- Travels 13.75 mm on a stainless Tr 8 x 2 lead screw and works a gripper's two jaws through two links.
- Datum: the plane through both link pins, square to the screw.
- The links are 6 mm thick with 10 mm round ends, and swing on 4 mm slotted spring pins, 12 mm to each side of the screw's axis. The pins are 20 mm long and must be gripped by this part.
- At the rear end of travel the screw's thread begins 6.25 mm behind the datum. Behind that the screw is a plain 8 mm shank.
- Thrust: 900 N rated, 1,400 N peak. With the jaws wide open a link then pulls about 1,530 N.
- Room along the pins: 49 mm.
- Sand may reach it, and it is greased only between outings.
- One a year.

Brass runs on a stainless screw without seizing when the grease is thin, and C360 mills cleanly, so the nut is cut from a block of it, 34 x 20 x 16 mm.

The 16 mm along the screw would meet the plain shank at the rear end of travel. I bore the back out to 8.5 mm for 4 mm, which lets it pass over the shank and keeps 12 mm of thread. Six turns at 1,400 N bear about 11 MPa.

Each end has a slot 6.4 mm wide for its link. The slots stop 6.5 mm from the axis: the link's round end clears the bottom by 0.5 mm, and 2.25 mm of brass stays beside the thread, which is 8.5 mm across its grooves. The ears left above and below are 6.8 mm thick. They grip the pin on both sides of the link, so 1,530 N presses on them with only 28 MPa.

CAD program (CadQuery, mm):

```python
"""Grip nut. z along the pins, y along the screw."""

import cadquery as cq

NUT_PIN = 12
NUT_SLOT = 6.5
NUT_SIZE = (34, 20, 16)
NUT_RELIEF = (8.5, 4)
FIN_T = 6
BOTH = (1, -1)


w, d, h = NUT_SIZE
nut = cq.Workplane("XY").box(w, h, d).edges("|Z").fillet(2)

# slots for the links
slots = (
    cq.Workplane("XY")
    .pushPoints([(s * (NUT_SLOT + w / 2), 0) for s in BOTH])
    .box(w, h, FIN_T + 0.4)
)
screw = cq.Workplane("XZ", origin=(0, h / 2, 0)).circle(8 / 2).extrude(h)  # Tr 8 x 2
relief = (
    cq.Workplane("XZ", origin=(0, -h / 2, 0))
    .circle(NUT_RELIEF[0] / 2)
    .extrude(-NUT_RELIEF[1])
)
pins = (
    cq.Workplane("XY", origin=(0, 0, -d / 2))
    .pushPoints([(s * NUT_PIN, 0) for s in BOTH])
    .circle(4 / 2)
    .extrude(d)
)

result = nut.cut(slots).cut(screw).cut(relief).cut(pins)
```
